White lamps light up a hooked band on the left of a mower's nose, and this part spreads their light and closes the opening. Measure x from the centreline, y rearward from the front axle and z from the ground. The opening is in a 3 mm plastic skin; seen from the front it runs from x 74 to 209 and from z 98, with its hook rising to z 159 at the outer end. The lamps sit on a board of 76 × 12 mm centred at x 126, z 107, with its front face at y −144 and screw holes at x 94 and 158. They take 0.5 W in all. The part sees sun, rain, hose jets and twigs, but no steady load. Production is 20,000 a year, and as many mirrored ones for the right.

Polycarbonate passes light and survives a twig at full speed, and injection moulding follows the curved skin.

The lens comes from behind. Its front fills the opening with 0.3 to 0.7 mm of play, as its sides are drafted, and stands 0.3 mm proud of the skin, and a raised band along the hook, 0.9 mm higher, is to show as the bright line. Behind the skin a flange reaches about 1.5 mm beyond the opening all round. It is 1.9 mm thick and leaves 0.1 mm for adhesive, which both holds and seals it.

The front is 2.3 mm thick and the side walls are 1.6, so the inside stays hollow and the light can spread before it meets the face. The hook lies 13 to 20 mm behind the board's front face, where lamps that face forward throw only stray light and would leave it dim. So the board's designer is asked for two side-facing lamps on that face, flush with the outer edge at x 164 and within the same 0.5 W. They shine outward, and the hook lies 30 to 55° off their axis, inside the usual beam of 120°. The outer boss ends at x 161, which leaves them 3 mm of board.

Two bosses of 6 mm reach back to the board, so lamps and lens keep their distance whatever the skin does. Their screw holes are 15 and 8.6 mm deep: the skin sweeps back, and the outer boss is shorter.

The part in build123d (millimetres):

```python
"""Left lens."""

import functools
import math
from build123d import *

def tan(degrees):
    return math.tan(math.radians(degrees))


def mirrored(points):
    return [(-p[0], *p[1:]) for p in points[::-1]]


SKIN_ROWS = [
    ((-167, 116), (66, -164, 117), (74, -163, 117), (172, -149, 130), (193, -136, 149), (226, -127, 84)),
    ((-138, 138), (73, -136, 137), (82, -135, 136), (181, -121, 148), (196, -126, 168), (226, -123, 130)),
    ((-105, 159), (81, -105, 158), (90, -105, 152), (166, -92, 158), (196, -109, 188), (225, -110, 168)),
    ((-70, 181), (88, -70, 180), (97, -70, 167), (140, -58, 169), (195, -85, 209), (225, -82, 202)),
    ((-32, 202), (93, -32, 199), (106, -32, 186), (136, -22, 187), (194, -54, 227), (224, -48, 222)),
    ((10, 218), (97, 10, 215), (114, 10, 205), (134, 16, 208), (193, -18, 238), (223, -14, 231)),
    ((55, 229), (100, 55, 226), (120, 55, 219), (140, 56, 223), (192, 20, 240), (223, 20, 231)),
    ((102, 235), (102, 102, 231), (123, 102, 223), (150, 96, 222), (193, 60, 229), (224, 57, 219)),
    ((152, 239), (103, 152, 234), (124, 152, 224), (158, 140, 212), (197, 100, 203), (224, 96, 190)),
    ((205, 243), (103, 205, 237), (123, 205, 225), (162, 192, 203), (205, 146, 172), (224, 142, 156)),
    ((262, 246), (102, 262, 239), (121, 262, 228), (164, 256, 198), (210, 220, 156), (223, 220, 139)),
    ((322, 248), (99, 322, 240), (118, 322, 229), (162, 320, 196), (207, 305, 152), (219, 305, 136)),
    ((388, 246), (92, 388, 238), (111, 388, 228), (156, 388, 196), (196, 386, 150), (208, 388, 134)),
    ((455, 239), (80, 455, 232), (98, 455, 222), (139, 455, 193), (175, 456, 149), (187, 460, 133)),
    ((512, 218), (66, 508, 212), (82, 506, 204), (116, 503, 182), (147, 502, 148), (157, 510, 132)),
    ((546, 168), (52, 543, 166), (64, 541, 164), (94, 535, 158), (117, 526, 147), (125, 537, 131)),  # the tail
]
NOSE_SHOULDER = ((-179, 84), (70, -176, 84), (79, -175, 84), (184, -153, 84), (226, -127, 84))
TAIL_SHOULDER = ((553, 140), (55, 551, 138), (68, 549, 137), (100, 544, 134), (125, 537, 131))
SKIN_FOOT, SKIRT_LEAN = 30, 0.04  # the skin runs down to this height, and leans out as it falls
WALL = 3
LENS_PLAN = [(74, 98, 5), (136, 101, 200), (192, 106, 22), (209, 128, 15), (206, 164, 1.2), (199, 139, 25), (168, 123, 70), (128, 114.5, 200), (74, 109.5, 5)]  # (x, z, radius)
LIGHT_GUIDE = [(76, 99.2, 3.5), (136, 102.2, 200), (190, 107.4, 14), (205.5, 134, 20), (205.6, 156, 0.6), (200.5, 137, 20), (186, 115, 12), (136, 110, 200), (76, 107.6, 3.5)]  # the lens's raised band
LIGHT_BOARD, LIGHT_SCREW_XS = (126, -144, 107), (94, 158)
SMALL_PILOT = 2.3
FRONT = Plane.XZ  # drawn as seen from the nose: x, height, and forward
CUT, KEEP = Mode.SUBTRACT, Mode.INTERSECT


def outline(points, r=0, inset=0, z=0):
    """A closed counter-clockwise outline with round corners (a point's third number, or r), drawn in by inset."""
    bends = []
    for k, point in enumerate(points):
        before, here, after = (Vector(p[0], p[1], z) for p in (points[k - 1], point, points[(k + 1) % len(points)]))
        come, go = (here - before).normalized(), (after - here).normalized()
        turn = math.atan2(come.cross(go).Z, come.dot(go))
        inward = Vector(-come.Y - go.Y, come.X + go.X).normalized()
        here += inward * inset / math.cos(turn / 2)
        radius = point[2] if len(point) > 2 else r
        radius = max(radius - math.copysign(1, turn) * inset, 0.3) if radius else 0
        run = radius * abs(math.tan(turn / 2))
        bends.append((here - come * run, here + inward * math.copysign(radius, turn) * (1 / math.cos(turn / 2) - 1), here + go * run))
    edges = []
    for (start, middle, end), following in zip(bends, bends[1:] + bends[:1]):
        edges += [Edge.make_three_point_arc(start, middle, end)] if (end - start).length > 1e-6 else []
        edges.append(Edge.make_line(end, following[0]))
    return Wire(edges)


def prism(points, r, root, tip, inset=0, draft=1, on=Plane.XY):
    """An outline raised from root to tip; it narrows toward the tip by the draft."""
    return on * Solid.make_loft([outline(points, r, inset, root), outline(points, r, inset + abs(tip - root) * tan(draft), tip)], True)


def post(x, y, d, root, tip, draft=0.7, on=Plane.XY):
    """A round boss or bore of diameter d at its tip, wider toward its root by the draft."""
    base, high = Plane((x, y, root), z_dir=(0, 0, tip - root)), abs(tip - root)
    return on * (Solid.make_cone(d / 2 + high * tan(draft), d / 2, high, base) if draft else Solid.make_cylinder(d / 2, high, base))


def pilot(x, y, d, mouth, end, on=Plane.XY):
    """The drafted hole for a thread-forming screw, of diameter d at its mouth."""
    return post(x, y, d - 2 * abs(end - mouth) * tan(0.7), mouth, end, 0.7, on)


def blend(a, b, share):
    return a + (b - a) * share


def across(row):
    """The control points of one row, from the ridge at -x over the spine to the ridge at +x."""
    (y, z), *rest = row[:5]
    edge, foot, valley, ridge = map(Vector, rest)
    crown = Vector(edge.X * 0.4, blend(edge.Y, y, 1.33), blend(edge.Z, z, 1.33))
    right = [crown, edge, foot, blend(foot, valley, 0.7), valley, blend(valley, ridge, 0.2), ridge]
    return [Vector(-p.X, p.Y, p.Z) for p in right[::-1]] + right


def skirt(shoulder, way):
    """Where the skirt that hangs from a shoulder point ends."""
    return Vector(shoulder.X, shoulder.Y, SKIN_FOOT) + way.normalized() * SKIRT_LEAN * (shoulder.Z - SKIN_FOOT)


@functools.cache
def skin_net():
    """The rows with one more between each two, and the bands that close nose and tail."""
    keys = []
    for k, row in enumerate(SKIN_ROWS):
        shoulder = Vector(row[5])
        base = skirt(shoulder, Vector(1, -1 if k == 0 else max(0, k - 12) * 0.6, 0))
        keys.append([Vector(-p.X, p.Y, p.Z) for p in (base, shoulder)] + across(row) + [shoulder, base])
    keys = [[a * 3 - b * 3 + c for a, b, c in zip(*keys[:3])], *keys, [a * 3 - b * 3 + c for a, b, c in zip(*keys[:-4:-1])]]
    rows = []
    for a, b, c, d in zip(keys, keys[1:], keys[2:], keys[3:]):
        rows += [b, [((q + r) * 9 - p - s) / 16 for p, q, r, s in zip(a, b, c, d)]]
    rows.append(keys[-2])
    ends = []
    for row, line, way in ((rows[0], NOSE_SHOULDER, -1), (rows[-1], TAIL_SHOULDER, 1)):
        shoulder = [row[1], *across(line)[1:-1], row[-2]]
        base = [row[0], *(skirt(p, Vector(p.X / 250, way, 0)) for p in shoulder[1:-1]), row[-1]]
        ends.append([row[2:-2], shoulder, base])
    return ends[0][::-1], rows, ends[1]


@functools.cache
def skin_normals():
    """For each point of the net, the step that moves all faces round it one millimetre inward."""
    normals = {}
    for grid in skin_net():
        for front, back in zip(grid, grid[1:]):
            for a, b, c, d in zip(front, front[1:], back[1:], back):
                for corner, after, before in ((a, b, d), (b, c, a), (c, d, b), (d, a, c)):
                    normals.setdefault(id(corner), []).append((before - corner).cross(after - corner).normalized())
    steps = {}
    for point, around in normals.items():
        step = sum(around, Vector()).normalized()
        for _ in range(12):
            step += sum((n * (1 - n.dot(step)) for n in around), Vector()) / len(around)
        steps[point] = step
    return steps


def skin_edges(points):
    """One curve for each strip of the skin."""
    if len(points) == 18:
        return [Edge.make_line(*points[0:2]), Edge.make_line(*points[1:3]), *skin_edges(points[2:-2]), Edge.make_line(*points[-3:-1]), Edge.make_line(*points[-2:])]
    flank = lambda five: Edge.make_bspline(five, [0, 0, 0, 0, 0.5, 1, 1, 1, 1], 3)
    return [flank(points[0:5]), Edge.make_line(*points[4:6]), Edge.make_bezier(*points[5:9]), Edge.make_line(*points[8:10]), flank(points[9:14])]


@functools.cache
def skin(depth=0.0):
    """The whole outer body as one solid, or what lies that deep under its surface."""
    def sunk(point):
        moved = point + skin_normals()[id(point)] * depth
        return moved if point.Z > SKIN_FOOT + 1 else Vector(moved.X, moved.Y, SKIN_FOOT - depth)
    nose, rows, tail = ([Wire(skin_edges([sunk(p) for p in row])) for row in grid] for grid in skin_net())
    faces = [*Shell.make_loft(nose, True).faces(), *Shell.make_loft(rows).faces(), *Shell.make_loft(tail, True).faces()]
    sole = [e for f in faces for e in f.edges() if max((e @ t).Z for t in (0, 0.5, 1)) < SKIN_FOOT - depth + 0.01]
    return Solid(Shell([*faces, Face(Wire(sole))])).fix()


def lens_prism(side, inset, draft=0.6):
    return prism(LENS_PLAN if side > 0 else mirrored(LENS_PLAN), 0, 112, 200, inset, draft, FRONT)


@functools.cache
def make_lens(side):
    """The diffuser stands in the skin's opening; its flange is bonded behind the skin, and two bosses carry the light board."""
    x, y, z = LIGHT_BOARD
    with BuildPart() as flange:
        add(lens_prism(1, -2))
        add(skin(WALL + 0.1), mode=KEEP)
    with BuildPart() as room:
        add(lens_prism(1, 1.6))
        add(skin(2), mode=KEEP)
        add(skin(WALL + 2))
        add([post(at, z, 6, 190, -y, on=FRONT) for at in LIGHT_SCREW_XS], mode=CUT)
    with BuildPart() as lens:
        add(lens_prism(1, 0))
        add(skin(-0.3), mode=KEEP)
        add(prism(LIGHT_GUIDE, 0, 112, 200, -0.2, 0.6, FRONT) & skin(-1.2))
        add(flange.part)
        add(room.part, mode=CUT)
        add([pilot(at, z, SMALL_PILOT, -y, -y + deep, FRONT) for at, deep in zip(LIGHT_SCREW_XS, (15, 8.6))], mode=CUT)
    return lens.part if side > 0 else mirror(lens.part, Plane.YZ)


result = make_lens(1)
```
